- Terminal clamp in an energy meter: it lifts a ferrule against the underside of a copper bar when a screw is turned. The clamping force must not pass through the plastic housing.
- Datum: the bar's underside. The bar is 6.5 mm wide and 3 mm thick.
- The ferrule, 4 mm across and 12 mm long, comes in below the bar through a 7.4 mm mouth centred 2 mm down.
- Screw: M4 x 12. Its tip stands on the bar and its head stays at a fixed height, 12 mm above the bar's top.
- Pocket: 15.5 mm wide, 10 mm along the bar, floor 10.9 mm below the datum. Neighbouring bars are 17 mm apart and at up to 400 V.
- A 6 kA fault pushes neighbouring cores apart with about 19 N on average: 2e-7 x 6000² / 0.017 x 0.045 m.
- Outdoor equipment, damp air, -20 to +40 °C.
- 80,000 pieces a year.

I fold a closed loop from steel strip, 9 x 2 mm, round bar and ferrule. Turning the screw draws the loop up, so the force runs from the screw through the loop to the ferrule and back into the bar.

Inside it is 6.9 mm wide, 0.2 mm clear of the bar on each side, and 11 mm high. With the 3 mm bar inside, it can drop until the bar's edge meets the bend at the top, 0.8 mm short of the flat, and 7.2 mm is open for the ferrule; its floor is then 1.5 mm below the edge of the 7.4 mm mouth, so the ferrule cannot catch on it.

One 2 mm layer would hold under three turns of an M4 thread. The strip's ends therefore overlap on top, 0.7 mm apart, and are tapped together: 4 mm of thread in all.

At 10.9 mm outside, neighbours stay 6.1 mm apart.

DC01 is soft enough to fold at a 1.6 mm inside radius. Zinc plating afterwards keeps off rust. The 80,000 pieces a year justify a multi-slide tool that blanks and folds.

CAD program (OpenSCAD, mm):

```openscad
// Clamp frame. A loop of strip whose ends overlap on top; the M4 thread runs through both. z = 0 is the floor that lifts the wire.

$fn = 96;

PLAY = 0.2;  // a side, between bar and frame
BAR_W = 6.5;
FRAME_T = 2;
FRAME_L = 9;
FRAME_H = 11;
FRAME_R = 1.6;
FLAP_GAP = 0.7;
FLAP_END = 3.1;
FRAME_W = BAR_W + 2 * PLAY;

side = (FRAME_W + FRAME_T) / 2;
floor_z = -FRAME_T / 2;
under = FRAME_H + FRAME_T / 2;
over = under + FRAME_T + FLAP_GAP;

function direction(a, b) = (b - a) / norm(b - a);
function right_of(u) = [u.y, -u.x];
function reversed(points) = [for (i = [len(points) - 1 : -1 : 0]) points[i]];

// One face of the strip, at a distance to the right of its middle line.
// Every bend is a square turn to the left, of the given middle radius.
function strip_face(middle, radius, distance) =
    let (last = len(middle) - 1, steps = $fn / 4)
    [
        middle[0] + distance * right_of(direction(middle[0], middle[1])),
        for (i = [1 : last - 1])
            let (
                u = direction(middle[i - 1], middle[i]),
                v = direction(middle[i], middle[i + 1]),
                centre = middle[i] + radius * (v - u)
            )
            for (k = [0 : steps])
                let (a = 90 * k / steps)
                centre + (radius + distance) * (sin(a) * u - cos(a) * v),
        middle[last] + distance * right_of(direction(middle[last - 1], middle[last]))
    ];

// A strip bent along its middle line, which is drawn in x and z.
module folded(width, thickness, radius, middle) {
    r = radius + thickness / 2;
    rotate([90, 0, 0])
        linear_extrude(height = width, center = true)
            polygon(concat(
                strip_face(middle, r, thickness / 2),
                reversed(strip_face(middle, r, -thickness / 2))
            ));
}

difference() {
    folded(FRAME_L, FRAME_T, FRAME_R, [
        [side, over], [-side, over], [-side, floor_z],
        [side, floor_z], [side, under], [-FLAP_END, under]
    ]);
    translate([0, 0, FRAME_H - 1])
        cylinder(d = 4, h = over + FRAME_T - (FRAME_H - 1));
}
```
